The cab of a small wooden model car needs a top that ties its two side walls together and takes a hand pressing on its middle with 30 N. The walls are 5 mm thick, with inner faces 50 mm apart, and their level top edge is 41 mm long. Each has two notches open to the top, 11 mm long and 5 mm deep, centred 10.6 and 30.4 mm from the rear edge. A circuit board's front edge rests on the rear 2.5 mm of the cab, level with the walls' top edge, so nothing may stand above it. Sixty a year, used indoors.

The notches are 5 mm deep and the top must stay level, so I cut the roof from 5 mm plywood on the laser. It then lies flush under the circuit board without any machining.

The plate fills the 50 mm between the walls over their full 41 mm. Its square edges set the walls' spacing. At each notch a tab runs out to 60 mm, level with the outer faces. The tabs are 10.8 mm long, which leaves 0.2 mm for glue. They rest on the notch floors, so the hand's force goes into wood and the glue only keeps the joint closed.

With 30 N in the middle of a 50 mm span, the bending moment is 375 N mm. The section of 41 x 5 mm has 171 mm³, so the stress is 2.2 MPa.

The model, in build123d:

```python
"""Roof."""

from build123d import *

ply = 5
cab_width = 60
cab_inside = cab_width - 2 * ply
roof_length = 41
roof_tab, roof_tabs_at = 10.8, (10.6, 30.4)


def span(x0, x1, y0, y1):
    """A rectangle between its edges."""
    with BuildSketch(mode=Mode.PRIVATE) as sketch:
        with Locations(((x0 + x1) / 2, (y0 + y1) / 2)):
            Rectangle(abs(x1 - x0), abs(y1 - y0))
    return sketch.sketch


with BuildPart() as roof:
    with BuildSketch():
        add(span(0, roof_length, -cab_inside / 2, cab_inside / 2))
        with Locations(*[(x, 0) for x in roof_tabs_at]):
            Rectangle(roof_tab, cab_width)
    extrude(amount=ply)

result = roof.part
```
